Under a robotic mower three blades sweep a circle of 90 mm radius at 3,000 rpm, and this guard, which rises and falls with them, must keep fingers out and let grass in. Heights count from the cutting plane: the blade disc's highest bosses reach 11 mm, the motor's cup offers eight screw bosses (2.9 mm) ending at 17.3 mm on a 28 mm radius, at 30 and 60 degrees in each quarter, and a rubber bead round them, 3.5 mm thick, must be squeezed to 2.6 mm against the cup's foot. The hub and the heads of the motor's screws need a free middle of 23 mm radius; the hull comes down to 21 mm at the highest cut, and its side guards stand 120 mm from the axis. Stones and wet grass hit it all season; 20,000 a year.

Stones strike this part, so I choose polypropylene, which dents rather than cracks, and mould it in one piece. The plate is 3 mm thick, between 14.3 and 17.3 mm, which leaves 3.3 mm over the disc's bosses. It lies on the eight screw bosses, so it squeezes the rubber bead by a set amount, however hard the screws are driven.

The skirt comes down at 102.6 mm radius and ends 4 mm below the cutting plane. Its inner face is 9.5 mm from the blade tips. Forty slots, 7 mm wide, let the grass stand up into the blades. A finger doesn't fit, and the slots end only 1 mm above the cutting plane. This bars a finger only from the side: the guard is open below, and a finger that reaches under the rim and up meets the blades 4 mm above it. So from below the need to keep fingers out is missed. That side can't be closed, since the grass comes in there, so the mower must carry a lasting warning beside its stop key: stop the mower with this key, and let the blades come to rest, before you reach under it.

The skirt's outside leans by 4 degrees, so the two mould halves can shut against each other in the slots and no slides are needed.

The part in FreeCAD (millimetres):

```python
"""Shield, drawn at the highest cut: z = 0 is the ground, and the cutting plane lies at z = 70."""

import math
import FreeCAD as App
import Part
from FreeCAD import Vector

WALL = 3.0
SHUT_OFF = 4.0  # lean of the faces on which the halves of a mould shut


def tan(angle):
    return math.tan(math.radians(angle))


def polar(r, angle):
    return r * math.cos(math.radians(angle)), r * math.sin(math.radians(angle))


def outline(corners):
    """A closed outline through corners (r, z) or (r, z, radius)."""
    points = [Vector(c[0], 0, c[1]) for c in corners]
    edges, ends, count = [], [], len(corners)
    for i, corner in enumerate(corners):
        here = points[i]
        if len(corner) > 2:
            radius = corner[2]
            back = (points[i - 1] - here).normalize()
            on = (points[(i + 1) % count] - here).normalize()
            half = back.getAngle(on) / 2
            reach = radius / math.tan(half)
            middle = here + (back + on).normalize() * (radius * (1 / math.sin(half) - 1))
            ends.append((here + back * reach, middle, here + on * reach))
        else:
            ends.append((here, None, here))
    for (start, middle, end), following in zip(ends, ends[1:] + ends[:1]):
        if middle is not None:
            edges.append(Part.Arc(start, middle, end).toShape())
        edges.append(Part.makeLine(end, following[0]))
    return Part.Wire(edges)


def oblong(w, h, u, z):
    corners = [Vector(u + a * w / 2, b * h / 2, z) for a, b in ((-1, -1), (1, -1), (1, 1), (-1, 1))]
    return Part.makePolygon(corners + corners[:1])


def prism(w, h, u, start, end, draft):
    """An oblong at start, drawn up to end; it narrows on the way by the draft."""
    narrower = 2 * (end - start) * tan(draft)
    return Part.makeLoft([oblong(w, h, u, start), oblong(w - narrower, h - narrower, u, end)], True, True)


def turned(corners):
    """A section (r, z) revolved about an upright axis."""
    return Part.Face(outline(corners)).revolve(Vector(0, 0, 0), Vector(0, 0, 1), 360)


def around(shape, count, first=0.0):
    return [shape.rotated(Vector(0, 0, 0), Vector(0, 0, 1), first + 360 * k / count) for k in range(count)]


CUT_HEIGHT = 70
SHIELD_Z = 84.3
SHIELD_R = 102
SHIELD_RIM, SHIELD_SLOTS = CUT_HEIGHT - 4, 40
SHIELD_SKIRT = [(SHIELD_R + 0.6, SHIELD_RIM), (SHIELD_R + 0.6 - (CUT_HEIGHT + 3 - SHIELD_RIM) * tan(SHUT_OFF), CUT_HEIGHT + 3)]  # its outside, on which the mould shuts in the slots
SHIELD_ANGLES = [90 * k + a for k in range(4) for a in (30, 60)]  # in pairs, which leaves room for a driver at the motor's screws
SHIELD_SCREWS = [polar(28, a) for a in SHIELD_ANGLES]


def make_shield():
    """Its skirt ends 4 mm under the blades at every setting; the slots let grass in, and no finger."""
    shield = turned([(23.5, SHIELD_Z), (SHIELD_R - 12, SHIELD_Z, 6), (SHIELD_R - 2.6, CUT_HEIGHT + 2), (SHIELD_R - 2.4, SHIELD_RIM), *SHIELD_SKIRT,
                     (SHIELD_R - 10.4, SHIELD_Z + WALL, 9), (23.5, SHIELD_Z + WALL)])
    slot = prism(8, 7, SHIELD_R - 1, SHIELD_RIM, CUT_HEIGHT + 1, 5)
    shield = shield.cut(around(slot, SHIELD_SLOTS, 180 / SHIELD_SLOTS))
    return shield.cut([Part.makeCylinder(3.3 / 2, 5, Vector(x, y, SHIELD_Z - 1)) for x, y in SHIELD_SCREWS])


result = make_shield()
Part.show(result)
```
